This wall closes the left end of a robot's control box. Cables enter here, and so does the cooling air.

Looking at the end, y runs rearward and z up from the box's lower front corner.

1. The box's section has corners (y, z) at 0, 0; 159, 0; 159, 63; 249, 63; 249, 203; 0, 203. The end must cover it and stay fixed to the folded shell.
2. Two M20 cable glands at 120, 40 and 120, 76; a pendant socket with an M20 thread at 224, 105.
3. A press socket at 172, 135: body 46 x 66 behind the wall, flange 56 x 102 outside, four M4 screws at 42 x 92.
4. A fan in the far end, centred at 57, 135 with a 76 mm bore, moves air through the box.
5. Plugs are pulled by hand; the hall has oil mist.

Yearly need: 300.

Everything here is an opening in a flat wall, so one laser-cut blank does the job. DC01 sheet, 2 mm thick, welds to the folded shell and stays stiff when a plug is pulled. The outline follows the stepped section, with corners rounded by 2 or 4 mm.

Air needs a path opposite the fan. Eight slots, 5 x 70 mm at 14 mm pitch, stand at the fan's height from y = 35 to 133. Together they open about 2,750 mm², some 60% of the fan's bore. They end short of the press socket's flange and above the glands' nuts.

Through bare slots the fan would draw the hall's oil mist onto the electronics. So a filter mat for oil mist covers their whole field of 103 x 70 mm: its magnetic frame of 120 x 84 mm, centred outside at 81, 135, holds on the steel without new holes and clears flange and glands by 3 mm. It comes off by hand when the mat is full. The mat takes some of the air flow, so the box's temperature has still to be measured with it in place.

The glands and the pendant socket get 20.4 mm holes. The press socket's body passes a 48 x 74 window. Sheet of 2 mm holds under three turns of an M4 thread, so its four screw holes are 5.4 mm, for self-clinching nuts. The finished box is powder-coated after welding.

The part in CadQuery (millimetres):

```python
"""Box left end."""

import cadquery as cq

SIDES = (-1, 1)
CLINCH_HOLE = 5.4
SHEET = 2
BOX_L, BOX_H = 472, 203
BOX_LOW = 159
BOX_DEEP = 249
BOX_STEP = 63
FAN_AT = (BOX_L, 57, 135)
GLANDS = [(120, 40), (120, 76)]  # mains and pressure switch in this end
PENDANT = (224, 105)
PRESS_AT = (0, 172, 135)
PRESS_HOLES = (42, 92)
PRESS_CUT = (48, 74)
GLAND_D, VENTS = 20, (8, 14, 5, 70)  # vents: count, pitch, width, length; a filter mat in a magnetic frame covers them outside
PRESS_SCREWS = [(PRESS_AT[1] + a * PRESS_HOLES[0] / 2, PRESS_AT[2] + b * PRESS_HOLES[1] / 2) for a in SIDES for b in SIDES]

# corners (y, z, radius)
corners = [(0, 0, 4), (BOX_LOW, 0, 2), (BOX_LOW, BOX_STEP, 2), (BOX_DEEP, BOX_STEP, 4), (BOX_DEEP, BOX_H, 2), (0, BOX_H, 4)]
end = cq.Workplane("YZ").polyline([(y, z) for y, z, r in corners]).close().extrude(SHEET)
for y, z, r in corners:
    end = end.edges(cq.selectors.NearestToPointSelector((SHEET / 2, y, z))).fillet(r)

count, pitch, width, length = VENTS
press_opening = cq.Workplane("YZ", origin=PRESS_AT).rect(*PRESS_CUT).extrude(SHEET).edges("|X").fillet(2)
end = (
    end.pushPoints([(35 + k * pitch, FAN_AT[2]) for k in range(count)])
    .slot2D(length, width, 90)
    .cutThruAll()
    .pushPoints([*GLANDS, PENDANT])
    .circle((GLAND_D + 0.4) / 2)
    .cutThruAll()
    .cut(press_opening)
    # Holes for the clinch nuts that give sheet its threads.
    .pushPoints(PRESS_SCREWS)
    .circle(CLINCH_HOLE / 2)
    .cutThruAll()
)

result = end
```
